This is the body of a wrist-driven artificial hand, over a wearer's palm 68 mm wide. From the wrist axis (X to the fingertips, Y to the thumb, Z out of the back), it turns on 5 mm posts outside two arms at y = ±38.3, with 1 mm washers between. A 4 mm rod at x = 86, z = 0 carries finger tongues 6.4 mm wide at y = ±12 and ±34. The thumb's equal tongue turns on an M3 screw at (33, 66.5, 2.5), along (0.68, 0.04, 0.74). Five 0.7 mm wires, 8 mm apart, arrive from 69 mm behind the axis and 46 mm up when the wrist rests, and from 83 mm behind and 5 mm up when it is bent by 30°; each may pull 130 N and bends no tighter than 9 mm radius. Elastic return cords, 2.5 mm thick, end here in 7 × 6 mm knots. The wearer's strap pulls 170 N on a 5 mm post at x = 37.5, y = 0. Heat reaches 70 °C; 100 yearly.

Two loads decide the body: 170 N on the strap's post and up to 130 N in a wire. ABS stands the heat. Filament printing with the open side down lays the layers along the spine, which is a flat 7 mm thick under the post; the roof beside it is nominally 4.5 mm.

The finger wires lie in open channels 2.8 mm wide and 3 mm deep, where they can be seen and threaded. Their rear tunnels flare at 9 mm radius, and a 12 mm bend takes each finger's wire down to its knuckle.

Five lugs leave slots of 7.2 mm, so each tongue has 0.4 mm on either side, and all are drilled in line for the rod. A block above each slot stops the finger when open. Finger cord knots sit in pockets 7.6 mm wide behind the knuckles, open below. The thumb's fork grows from the side, with its own stop. Ears 5.5 mm thick stand outside the arms, leaving 1.2 mm for the washers.

The part in CadQuery (millimetres):

```python
"""Palm."""

import math
import cadquery as cq

WRIST_REST, WRIST_TRAVEL = 8, 30
DIGIT_REST = 5
KNUCKLE_X = 86
FINGER_Y = {"index": 34, "middle": 12, "ring": -12, "little": -34}
THUMB_AT, THUMB_SPREAD, THUMB_DROOP, THUMB_ROLL = (33, 66.5, 2.5), 69, 21, -52
SLOT_W = 7.2
SLOT_BACK = 9.2
SLOT_THROAT = 3  # a finger's knuckle slot reaches back under its stop to meet the tendon
LUG_R = 8
STOP_W = 12
STOP_TOP = 12.5
ROD_HOLE, SCREW_HOLE, LEAD_IN = 4.2, 3.2, 0.4
HEAD_SEAT_D, HEAD_SINK = 6.8, 1
NUT_SEAT_AF = 5.9
TENDON_D, TENDON_BORE, TENDON_BEND = 0.7, 2.4, 12  # radius of the bends inside the palm
ELASTIC_BORE = 3
ELASTIC_Z = 5
KNOT_POCKET = 7.6
KNOT_DEPTH = 7.5
CRIMP_L = 7.5
GUIDE_R = 9  # least radius of a face on which a tendon runs: D/d = 26
FLARE_L = 7.6  # each rear tunnel opens like a trumpet toward the wrist, downward and outward
FINGER_GUIDES = dict(pulley=(2.1, 4), lever=7.6)
THUMB_GUIDES = dict(pulley=(-1, 4.6), lever=4.6)
TIP_W = 15
PALM_RIM, PALM_WALL, PALM_SIDE = -8, 4.5, 4
STRAP_LAND = 7  # thickness of the flat spine that carries the hand strap
PALM_ROWS = [(-8, 45.2, 37, 2.5), (0, 45.2, 35.6, 2.5), (8, 45.5, 34.2, 2.5), (16, 46.2, 32.7, 2.4),
             (24, 47.8, 31, 2.4), (32, 50.3, 29.1, 2.3), (40, 52.3, 27.1, 2.3), (48, 53.3, 25, 2.3),
             (56, 53, 22.8, 2.4), (64, 50.5, 20.3, 2.7), (72, 47.3, 16.8, 3.3), (80, 44, 7, 4.4)]
KNUCKLE_W, BLOCK_FROM = 90, 68
DOME_EDGE = [(-4.5, 0), (-2.7, 10), (0, 18), (4.8, 28), (8, 34), (9.6, 39)]
CHANNEL_W, CHANNEL_DEPTH, WELL_D, WELL_X = 2.8, 3, 5.5, 72
INNER_CHANNEL = [(-6.3, 3.2), (7, 4.6), (23, 7), (41, 9.2), (58, 10.9), (WELL_X, 12)]
OUTER_CHANNEL = [(-4.3, 9.5), (8, 13.1), (22, 18.1), (38, 24.6), (53, 31.4), (64, 34.8), (WELL_X, 36)]
THUMB_CHANNEL = [(-3, 18.5), (4.8, 20.2), (8.2, 25.6), (11.4, 31)]
WINDOW_INNER = [(16, 10.2), (31, 12.1), (48, 14.2), (67.1, 18)]
WINDOW_OUTER = [(67.1, 28.5), (57, 27), (45, 22.3), (30, 16.6), (15.6, 12.9)]
VENT, VENT_W = [(41, -35.5), (53.5, -40)], 2
STRAP_HOLES = [(37.5, 0), (19, 31), (19, -31)]
TIE_X, TIE_Y = 72, {12: 20.5, 34: 28}
TIE_HOLE, SPARE_HOLE = 3.4, 2
TIE_POCKET_SHIFT = (1.2, -0.9)  # from under the tie holes, forward and toward the middle
FORK_W, FORK_R, RIB_W, RIB_Y = 16, 6.2, 7.6, 2.6
FORK_OUTLINE = [(-8, 7), (-20, 9.3), (-33, 9.3), (-33, -4), (-24, -19), (-19, -18.5), (-8, -9.4)]
RIB_SPINE = [(-9, 8.4), (-20, 12), (-32, 11.6), (-42, 13.5)]
RIB_CHANNEL = [(-36, 9.1), (-28, 8.7), (-20, 8.5), (-12.5, 6.8)]
THUMB_TIE = [(-17.5, -2.7, 4.4), (-19.6, -5.5, 3.7)]
THUMB_EYE = (-25.5, -0.3, 4.5)  # the thumb's tendon turns here, inside a tunnel under the rib's channel
THUMB_LEAD, RIB_GAP_L, RIB_GAP_W, RIB_GAP_FLARE = 17, 13.5, 9.5, 12  # its way in, and the gap in the rib's rear cheek in which it swings
POST_HOLE = 5.2
POST_HEAD_D = 10.5
EAR_T = 5.5
EAR_R = 6.5
EAR_OUT = KNUCKLE_W / 2
EAR_IN = EAR_OUT - EAR_T
PIN_Y = 16  # the thumb's
PIN_Z = 35.7
PIN_NOSE = -75
LOOP_L = 4.5
DOME_SLOPE = 14
POST_SINK = 0.3


def turn(axis, angle):
    return cq.Location((0, 0, 0), axis, angle)


CUFF = turn((0, 1, 0), WRIST_REST)
THUMB_ROOT = (
    cq.Location(THUMB_AT)
    * turn((0, 0, 1), THUMB_SPREAD)
    * turn((0, 1, 0), THUMB_DROOP)
    * turn((1, 0, 0), THUMB_ROLL)
    * turn((0, 1, 0), -DIGIT_REST)
)
ROOT = {**{name: cq.Location((KNUCKLE_X, y, 0)) for name, y in FINGER_Y.items()}, "thumb": THUMB_ROOT}
PHALANX = {name: root * turn((0, 1, 0), DIGIT_REST) for name, root in ROOT.items()}
GUIDES = {name: THUMB_GUIDES if name == "thumb" else FINGER_GUIDES for name in ROOT}
LUG_FACES = [-KNUCKLE_W / 2, *sorted(y + side * SLOT_W / 2 for y in FINGER_Y.values() for side in (-1, 1)), KNUCKLE_W / 2]
LUGS = list(zip(LUG_FACES[::2], LUG_FACES[1::2]))
PIN = CUFF * cq.Location((PIN_NOSE, PIN_Y, PIN_Z))


def point(place, *xyz):
    return cq.Vector(*(place * cq.Location(xyz)).toTuple()[0])


def facing(side, y):
    """On a hinge's axis, y to that side, with Z pointing outward."""
    return cq.Location((0, side * y, 0)) * turn((1, 0, 0), -90 * side)


def flipped(points, side=-1):
    return [(x, side * y) for x, y in points]


def polar(radius, angle):
    return radius * math.cos(math.radians(angle)), radius * math.sin(math.radians(angle))


def distances(points):
    """How far along the row of points each of them lies."""
    run = [0.0]
    for a, b in zip(points, points[1:]):
        run.append(run[-1] + (b - a).Length)
    return run


def arch(x, half, base, top, fullness):
    """Half a superellipse across X, from one rim over the top to the other."""
    turns = [k * math.pi / 400 for k in range(1, 400)]
    fine = [cq.Vector(x, math.copysign(half * abs(math.cos(t)) ** (2 / fullness), math.cos(t)), base + (top - base) * math.sin(t) ** (2 / fullness)) for t in turns]
    fine = [cq.Vector(x, half, base), *fine, cq.Vector(x, -half, base)]
    run = distances(fine)
    points = [fine[0]]
    for k in range(1, 12):
        s = run[-1] * k / 12
        i = sum(r <= s for r in run) - 1
        points.append(fine[i] + (fine[i + 1] - fine[i]) * ((s - run[i]) / (run[i + 1] - run[i])))
    points.append(fine[-1])
    rise = cq.Vector(0, 0, math.copysign(run[-1] / 12, top - base))
    return cq.Edge.makeSpline(points, tangents=[rise, rise * -1], parameters=list(range(13)), scale=False)


def vault(rows, rim, side_wall=0, top_wall=0):
    """The smooth body through the rows, or the room that those walls leave in it."""
    arches = [arch(x, half - side_wall, rim - top_wall / 10, top - top_wall, n) for x, half, top, n in rows]
    return cq.Solid.makeLoft(
        [cq.Wire.assembleEdges([edge, cq.Edge.makeLine(edge.endPoint(), edge.startPoint())]) for edge in arches]
    )


DOME = vault(PALM_ROWS, PALM_RIM)
CHANNEL_BED = vault(PALM_ROWS, PALM_RIM, 1.2 * CHANNEL_DEPTH, CHANNEL_DEPTH)


def on_top(body, x, y):
    """Point and normal of the body's back above x, y."""
    upright = cq.Edge.makeLine(cq.Vector(x, y, 0), cq.Vector(x, y, 100))
    spot = max((vertex.Center() for vertex in upright.intersect(body).Vertices()), key=lambda v: v.z)
    back = max(body.Faces(), key=lambda face: face.Area())
    return spot, back.normalAt(spot).normalized()


def way(corners, radius):
    """Straight from corner to corner, with round bends."""
    corners = [cq.Vector(corner) for corner in corners]
    edges, start = [], corners[0]
    for a, b, c in zip(corners, corners[1:], corners[2:]):
        back, ahead = (a - b).normalized(), (c - b).normalized()
        half = back.getAngle(ahead) / 2
        reach = radius / math.tan(half)
        middle = b + (back + ahead).normalized() * (radius / math.sin(half) - radius)
        edges.append(cq.Edge.makeLine(start, b + back * reach))
        edges.append(cq.Edge.makeThreePointArc(b + back * reach, middle, b + ahead * reach))
        start = b + ahead * reach
    edges.append(cq.Edge.makeLine(start, corners[-1]))
    return cq.Wire.assembleEdges(edges)


def tunnel(path, d, shift=cq.Vector(0, 0, 0)):
    mouth = cq.Wire.makeCircle(d / 2, path.startPoint() + shift, path.tangentAt(0))
    return cq.Solid.sweep(mouth, [], path)


def fairlead(path):
    """A tunnel with one bend, on whose inside the taut tendon lies."""
    ahead = path.tangentAt(0)
    outward = ahead.cross(ahead.cross(path.tangentAt(1))).normalized()
    return tunnel(path, TENDON_BORE, outward * ((TENDON_BORE - TENDON_D - 0.1) / 2))


def pivot_bore(d, y0, y1):
    """A hole along Y with a lead-in at both mouths."""
    r, mouth = d / 2, d / 2 + LEAD_IN
    return (
        cq.Workplane("XY")
        .polyline([(0, y0), (mouth, y0), (r, y0 + LEAD_IN), (r, y1 - LEAD_IN), (mouth, y1), (0, y1)])
        .close()
        .revolve(360, (0, 0, 0), (0, 1, 0))
    )


def screw_seat(for_nut):
    """The recess in a fork's cheek, from its floor; the hexagonal one keeps a nut from turning, and also takes a head."""
    floor = cq.Workplane("XY")
    if for_nut:
        floor = floor.polygon(6, NUT_SEAT_AF / math.cos(math.pi / 6))
    else:
        floor = floor.circle(HEAD_SEAT_D / 2)
    screw = cq.Workplane("XY").circle(SCREW_HOLE / 2).extrude(HEAD_SINK - TIP_W / 2)
    return floor.extrude(2 * HEAD_SINK).union(screw)


def channel(name):
    if name == "thumb":
        return THUMB_CHANNEL
    y = FINGER_Y[name]
    return flipped(OUTER_CHANNEL if name in ("index", "little") else INNER_CHANNEL, math.copysign(1, y))


def in_channel(x, y):
    """The middle of a tendon that lies on a channel's floor."""
    floor, normal = on_top(CHANNEL_BED, x, y)
    return floor + normal * (TENDON_D / 2 + 0.15)


def dome_channel(name):
    """A round-bottomed groove, square to the dome; the thumb's runs on along the fork's rib."""
    spots = [on_top(CHANNEL_BED, *p) for p in channel(name)[1:]]
    if name == "thumb":
        up = point(THUMB_ROOT, 0, 0, 1) - point(THUMB_ROOT, 0, 0, 0)
        spots += [(point(THUMB_ROOT, x, RIB_Y, z), up) for x, z in RIB_CHANNEL]
    floors = [floor for floor, normal in spots]
    run = distances(floors)
    path = cq.Edge.makeSpline(floors, parameters=run)
    sections = []
    for (floor, normal), s in zip(spots, run):
        ahead = normal.cross(path.tangentAt(s, mode="parameter")).cross(normal)
        sections.append(
            cq.Workplane(cq.Plane(floor, normal, ahead))
            .center(CHANNEL_DEPTH + 0.5, 0)
            .slot2D(2 * CHANNEL_DEPTH + 1, CHANNEL_W)
            .val()
        )
    return cq.Solid.makeLoft(sections)


def rear_tunnel(name):
    """Under the dome's rear edge into a channel."""
    start, end = (in_channel(*p) for p in channel(name)[:2])
    length, ahead, middle = (end - start).Length, (end - start).normalized(), (start + end) * 0.5
    r = TENDON_BORE / 2
    up = ahead.cross(on_top(CHANNEL_BED, middle.x, middle.y)[1]).cross(ahead).normalized()
    outward = math.copysign(1, start.y)
    passage = (
        cq.Workplane("XZ")
        .moveTo(0, 0)
        .lineTo(length + 0.3, 0)
        .lineTo(length + 0.3, r)
        .lineTo(FLARE_L, r)
        .tangentArcPoint((0, r + GUIDE_R - math.sqrt(GUIDE_R**2 - FLARE_L**2)), relative=False)
        .close()
        .revolve(360, (0, 0, 0), (1, 0, 0))
        .intersect(cq.Workplane("XY").box(80, 20, 20).translate((0, outward * (10 + 0.1 - r), r - 0.4 - 10)))
    )
    return passage.val().moved(cq.Location(cq.Plane(start + up * (r - TENDON_D / 2 - 0.05), ahead, up)))


def dive_way(name, wrist=0, shut=False):
    """A finger's tendon from its channel, or the thumb's straight from behind the wrist, down through the palm, in one easy bend, and straight on to the first segment's pulley, or past it when the digit is shut."""
    if name == "thumb":
        corner = point(THUMB_ROOT, *THUMB_EYE)
        start = corner + (point(turn((0, 1, 0), -wrist) * PIN, LOOP_L + CRIMP_L, 0, 0) - corner).normalized() * THUMB_LEAD
    else:
        (x0, y0), (x1, y1) = channel(name)[-2:]
        start, corner = (in_channel(x1 - back, y1 - back * (y1 - y0) / (x1 - x0)) for back in (7, 1))
    x, z, r = (0, 0, GUIDES[name]["lever"]) if shut else (*GUIDES[name]["pulley"], GUIDE_R + TENDON_D / 2 + 0.05)
    seen = cq.Plane(PHALANX[name]).toLocalCoords(corner) - cq.Vector(x, 0, z)
    touch = math.atan2(seen.z, seen.x) + math.acos(r / math.hypot(seen.x, seen.z))
    return way([start, corner, point(PHALANX[name], x + r * math.cos(touch), 0, z + r * math.sin(touch))], TENDON_BEND)


def tie_pocket(y):
    """The floor on which a finger's elastic cord is knotted, under the tie hole at y."""
    return cq.Vector(TIE_X + TIE_POCKET_SHIFT[0], y + TIE_POCKET_SHIFT[1] * math.copysign(1, y), PALM_RIM + KNOT_DEPTH)


def tie_way(name):
    """From a knuckle slot, aside past the tendon, to the seat of the elastic cord's knot."""
    mouth = [point(ROOT[name], x - SLOT_BACK, 0, ELASTIC_Z) for x in ((2.5, 0.5) if name == "thumb" else (4.7, 2.4))]
    if name == "thumb":
        return way([*mouth, *(point(THUMB_ROOT, *p) for p in THUMB_TIE)], 5)
    y = math.copysign(TIE_Y[abs(FINGER_Y[name])], FINGER_Y[name])
    seat = tie_pocket(y)
    return way([*mouth, cq.Vector(seat.x, seat.y, ELASTIC_Z - 0.5), seat], 4)


# Under the head of the strap's post in the middle of the dome
STRAP_SEAT = cq.Location(on_top(DOME, *STRAP_HOLES[0])[0]) * turn((0, 1, 0), DOME_SLOPE) * cq.Location((0, 0, -POST_SINK))


def knuckle_stop():
    return (
        cq.Workplane("XZ", origin=(0, STOP_W / 2, 0))
        .polyline([(0, 5), (0, STOP_TOP), (-8.2, STOP_TOP), (-13, 5)])
        .close()
        .extrude(STOP_W)
        .edges("|Y")
        .edges(">Z")
        .edges("<X")
        .fillet(2.5)
        .edges("|X")
        .edges(">Z")
        .chamfer(0.9)
    )


def knuckle_slot(throat):
    back = [(-SLOT_BACK - throat, LUG_R + 0.2), (-SLOT_BACK - throat, LUG_R - 1.2), (-SLOT_BACK, 2)]
    return (
        cq.Workplane("XZ", origin=(0, SLOT_W / 2, 0))
        .polyline([(-SLOT_BACK, -12), (12, -12), (12, LUG_R + 0.2), *back])
        .close()
        .extrude(SLOT_W)
    )


def thumb_fork():
    # the facet that runs down to the dome
    facet = cq.Workplane(cq.Plane((-15, -FORK_W / 2, 0), (3, -1.4, 0), (1.4, 3, 0.6))).rect(120, 120).extrude(-40)
    fork = (
        cq.Workplane("XZ", origin=(0, FORK_W / 2, 0))
        .moveTo(*polar(FORK_R, -65))
        .threePointArc(polar(FORK_R, 10), polar(FORK_R, 85))
        .polyline(FORK_OUTLINE, includeCurrent=True)
        .close()
        .extrude(FORK_W)
        .cut(facet)
        .edges("not |Y")
        .fillet(1.2)
    )
    rib = (
        cq.Workplane("XZ", origin=(0, RIB_Y + RIB_W / 2, 0))
        .polyline([(RIB_SPINE[0][0], 0), *RIB_SPINE, (RIB_SPINE[-1][0], 0)])
        .close()
        .extrude(RIB_W)
        .edges("|Y")
        .edges("not(<X or >X)")
        .fillet(20)
        .edges("not |Y")
        .filter(lambda edge: edge.Center().z > 7.5)
        .fillet(1.5)
    )
    return fork.union(rib)


def knuckle_block():
    return (
        cq.Workplane("XZ", origin=(0, KNUCKLE_W / 2, 0))
        .moveTo(BLOCK_FROM, -LUG_R)
        .lineTo(KNUCKLE_X, -LUG_R)
        .threePointArc((KNUCKLE_X + LUG_R, 0), (KNUCKLE_X, LUG_R))
        .lineTo(BLOCK_FROM, LUG_R)
        .close()
        .extrude(KNUCKLE_W)
        .edges("not(|Y or |Z)")
        .fillet(2)
    )


def wrist_ear():
    return (
        cq.Workplane("XZ", origin=(0, EAR_T / 2, 0))
        .moveTo(*polar(EAR_R, 103))
        .threePointArc(polar(EAR_R, 176.5), polar(EAR_R, 250))
        .polyline([(3, PALM_RIM), (24, PALM_RIM), (24, 4), (15, 12)], includeCurrent=True)
        .close()
        .extrude(EAR_T)
        .edges("not |Y")
        .chamfer(0.6)
    )


def cord_ways(name):
    """One digit's tunnels through the palm"""
    tie = tie_way(name)
    ways = (
        cq.Workplane(obj=fairlead(dive_way(name, WRIST_TRAVEL, shut=True)))
        .union(tunnel(tie, ELASTIC_BORE))
        .union(rear_tunnel(name))
    )
    if name == "thumb":
        slack, halfway, drawn = (dive_way(name, WRIST_TRAVEL * share) for share in (0, 0.5, 1))
        swing = drawn.tangentAt(0).cross(slack.tangentAt(0)).normalized()
        origin = halfway.startPoint() + swing * (TENDON_D / 2 - TENDON_BORE)
        wide = RIB_GAP_W / 2
        narrow = wide - RIB_GAP_L * math.tan(math.radians(RIB_GAP_FLARE))
        gap = (
            cq.Workplane(cq.Plane(origin, halfway.tangentAt(0).cross(swing), swing))
            .polyline([(-wide, 0), (wide, 0), (narrow, RIB_GAP_L), (-narrow, RIB_GAP_L)])
            .close()
            .extrude(FORK_W)
        )
        knot = cq.Solid.makeCylinder(KNOT_POCKET / 2, KNOT_DEPTH, tie.endPoint(), tie.tangentAt(1))
        return ways.union(gap).union(knot)
    # threading well: square to the dome, with a level floor clear above the tendon's bed
    floor, normal = on_top(CHANNEL_BED, *channel(name)[-1])
    rim = cq.Wire.makeCircle(WELL_D / 2, floor + normal * 0.8, cq.Vector(0, 0, 1))
    return ways.union(cq.Solid.extrudeLinear(rim, [], normal * (2 * CHANNEL_DEPTH)))


def hand_room():
    """The hollow for the wearer's hand; its walls thicken into the ears, and its roof under the rear tunnels."""
    rows = [(x, min(half, EAR_IN + PALM_SIDE - 0.3 + 0.27 * max(0, x - 7)), top - 0.04 * max(0, 24 - x), n) for x, half, top, n in PALM_ROWS]
    return (
        cq.Workplane(obj=vault(rows, PALM_RIM, PALM_SIDE, PALM_WALL))
        .cut(cq.Workplane("YZ", origin=(BLOCK_FROM, 0, 0)).rect(200, 200).extrude(50))
        .cut(cq.Workplane(cq.Plane(STRAP_SEAT)).workplane(offset=-STRAP_LAND).rect(200, 200).extrude(60))
    )


# spare tie holes
holes = (
    cq.Workplane("XY", origin=(0, 0, -20))
    .pushPoints([(TIE_X, 0), (KNUCKLE_X - 5, 0)])
    .circle(SPARE_HOLE / 2)
    .extrude(40)
)
for y, d in [(0, SPARE_HOLE), *((side * y, TIE_HOLE) for y in TIE_Y.values() for side in (1, -1))]:  # lead-ins for threading
    spot, normal = on_top(DOME, TIE_X, y)
    holes = holes.union(cq.Workplane("XY").sphere(d / 2 + 1.1).translate(spot + normal * LEAD_IN))
for side in (1, -1):
    # tie holes, open at the top for threading
    holes = holes.union(
        cq.Workplane("XY", origin=(0, 0, ELASTIC_Z - 3))
        .pushPoints([(TIE_X, side * y) for y in TIE_Y.values()])
        .circle(TIE_HOLE / 2)
        .extrude(20)
    )
    # one pocket takes the knots of two fingers
    inner, outer = (tie_pocket(side * y) for y in TIE_Y.values())
    holes = holes.union(
        cq.Workplane("XY", origin=(inner.x, (inner.y + outer.y) / 2, inner.z))
        .slot2D((outer - inner).Length + KNOT_POCKET, KNOT_POCKET, 90)
        .extrude(-KNOT_DEPTH - 1)
    )
post = cq.Workplane("XY", origin=(0, 0, -1.5 * STRAP_LAND)).circle(POST_HOLE / 2).extrude(3 * STRAP_LAND)
post_head = cq.Workplane("XY").circle(POST_HEAD_D / 2 + 0.3).extrude(3)
holes = holes.union(post.union(post_head).val().moved(STRAP_SEAT))
for p in STRAP_HOLES[1:]:
    spot, normal = on_top(DOME, *p)
    base = spot - normal * 1.3
    holes = holes.union(cq.Solid.makeCylinder(POST_HOLE / 2, 6.5, base, normal * -1))
    holes = holes.union(cq.Solid.makeCone(POST_HOLE / 2, POST_HOLE / 2 + 1.6, 1.6, base, normal))
(start, normal), (end, _) = (on_top(DOME, *p) for p in VENT)
along = end - start
holes = holes.union(
    cq.Workplane(cq.Plane((start + end) * 0.5, along, along.cross(normal.cross(along))))
    .slot2D(along.Length + VENT_W, VENT_W)
    .extrude(PALM_SIDE + 2, both=True)
)
for y0, y1 in LUGS:
    holes = holes.union(pivot_bore(ROD_HOLE, y0, y1).translate((KNUCKLE_X, 0, 0)))
for y0 in (-EAR_OUT, EAR_IN):
    holes = holes.union(pivot_bore(POST_HOLE, y0, y0 + EAR_T))
for side in (-1, 1):
    holes = holes.union(screw_seat(side > 0).val().moved(THUMB_ROOT * facing(side, FORK_W / 2 - HEAD_SINK)))

palm = cq.Workplane(obj=DOME).union(knuckle_block()).union(thumb_fork().val().moved(THUMB_ROOT))
# rear edge
palm = palm.cut(
    cq.Workplane("XY", origin=(0, 0, PALM_RIM - 1))
    .spline([*flipped(DOME_EDGE[:0:-1]), *DOME_EDGE], tangents=[(0, 1), (0, 1)])
    .polyline([(DOME_EDGE[-1][0], 50), (-20, 50), (-20, -50), (DOME_EDGE[-1][0], -50)], includeCurrent=True)
    .close()
    .extrude(60)
)
for side in (-1, 1):
    palm = palm.union(wrist_ear().translate((0, side * (EAR_IN + EAR_OUT) / 2, 0)))
palm = palm.cut(hand_room())
# both lips of the rear edge
palm = (
    palm.edges()
    .filter(lambda edge: abs(edge.positionAt(0.5).y) < 1 and edge.positionAt(0.5).x < DOME_EDGE[0][0] + 0.1)
    .fillet(0.7)
)

for root in ROOT.values():
    palm = palm.union(knuckle_stop().val().moved(root))
for name, root in ROOT.items():
    palm = palm.cut(knuckle_slot(0 if name == "thumb" else SLOT_THROAT).val().moved(root))

window = (
    cq.Workplane("XY", origin=(0, 0, 4))
    .spline(WINDOW_INNER)
    .lineTo(*WINDOW_OUTER[0])
    .spline(WINDOW_OUTER[1:], includeCurrent=True)
    .close()
    .extrude(40)
    .edges("|Z")
    .fillet(0.8)
)
palm = palm.cut(window).cut(window.mirror("XZ"))

palm = palm.cut(holes)
for name in ROOT:
    palm = palm.cut(dome_channel(name))
for name in ROOT:
    palm = palm.cut(cord_ways(name))

result = palm
```
